Under a small camera aircraft the camera hangs on two rods, held at four points. This part sits between rod and landing gear at each point and softens the shake that reaches the picture.

- Landing gear: a round eye, 16 across, through a plastic wall 11 thick. Datum: the eye's axis and the wall's mid-plane.
- Rod: 8 across, on that axis. It is pushed in by hand from either end and must not slide in flight.
- The part goes into the eye from one side, by hand and without glue, before the rod. It must stay there when the rod is pushed or pulled.
- Load: a quarter of a 500 g camera at 2 g, so 2.5 N across the axis.
- Shake: from the rotors, which turn about 64 times a second in hover with the camera on.
- A battery passes 19 from the axis.
- Outdoors, in sunlight.
- 12,000 a year.

Soft support, grip and snap-in fitting all point to rubber. EPDM stands sunlight, and pressing it in a mould with two core pins gives the whole shape at once.

The waist matches the eye, 16 across and 11 long. On one side a flange of 22 x 4 stops the part going through. On the other a bead of 21 holds it back, tapering to 14 so that it starts easily in the eye. The bead has to shrink by 5 on the way through. The rod is not yet in, so the bore can close, which brings the bead to √(21² - 7.8²) = 19.5. The rest must come from the rubber stretching lengthwise, to be tested.

A bore of 7.8 grips the 8 mm rod by 0.2. Bevels of 1 at both ends guide the rod from either side. With the rod in, the bead can no longer close up, so the part is locked in its eye. The flange reaches 11 from the axis, 8 short of the battery.

This part alone does not soften the rotors' shake. Under the rod lie 8 x 11 of rubber, 4 thick. Even at a soft 2 N/mm² that makes 2 x 88 / 4 = 44 N/mm, so the camera on four of them swings at √(4 x 44,000 / 0.5) / 2π = 94 Hz or more. That is above the rotors' 64 Hz, and their shake arrives no weaker than it left. At 5 N/mm this part could bear on the rod over only 5 x 4 / (2 x 8) = 1.25 of the wall's 11, too narrow a rib to hold the rod when it is pushed. So it keeps its shape, and the camera mount's designer is asked for four soft rubber mounts between camera and rods, of 5 N/mm each at most in every direction. The camera then swings at √(4 x 5,000 / 0.5) / 2π = 32 Hz or less, and 1 / ((64 / 32)² - 1), about a third of the shake, gets through.

CAD program (build123d, mm):

```python
"""Rail grommet. A broad flange outside, and a lead-in bead that snaps through the eye; the rail enters from either end."""

from build123d import *

ARCH_W = 11
RAIL_EYE = 16
GROMMET_D, GROMMET_T, GROMMET_BEAD, GROMMET_BORE = 22, 4, 21, 7.8  # grips an 8 mm payload rail, which a hand pushes in


def half_section(points):
    """The section of a turned piece, from (radius, height) corners."""
    with BuildSketch(Plane.XZ) as section:
        Polygon(*points, align=None)
    return section.sketch


def grommet_outline():
    half, bore, waist = ARCH_W / 2, GROMMET_BORE / 2, RAIL_EYE / 2
    return [(bore, half + GROMMET_T - 1), (bore + 1, half + GROMMET_T), (GROMMET_D / 2 - 1, half + GROMMET_T), (GROMMET_D / 2, half + GROMMET_T - 1), (GROMMET_D / 2, half), (waist, half),
            (waist, -half), (GROMMET_BEAD / 2, -half), (GROMMET_BEAD / 2, -half - 1), (waist - 1, -half - GROMMET_T), (bore + 1, -half - GROMMET_T), (bore, 1 - half - GROMMET_T)]


with BuildPart() as part:
    revolve(half_section(grommet_outline()), Axis.Z)

result = part.part
```
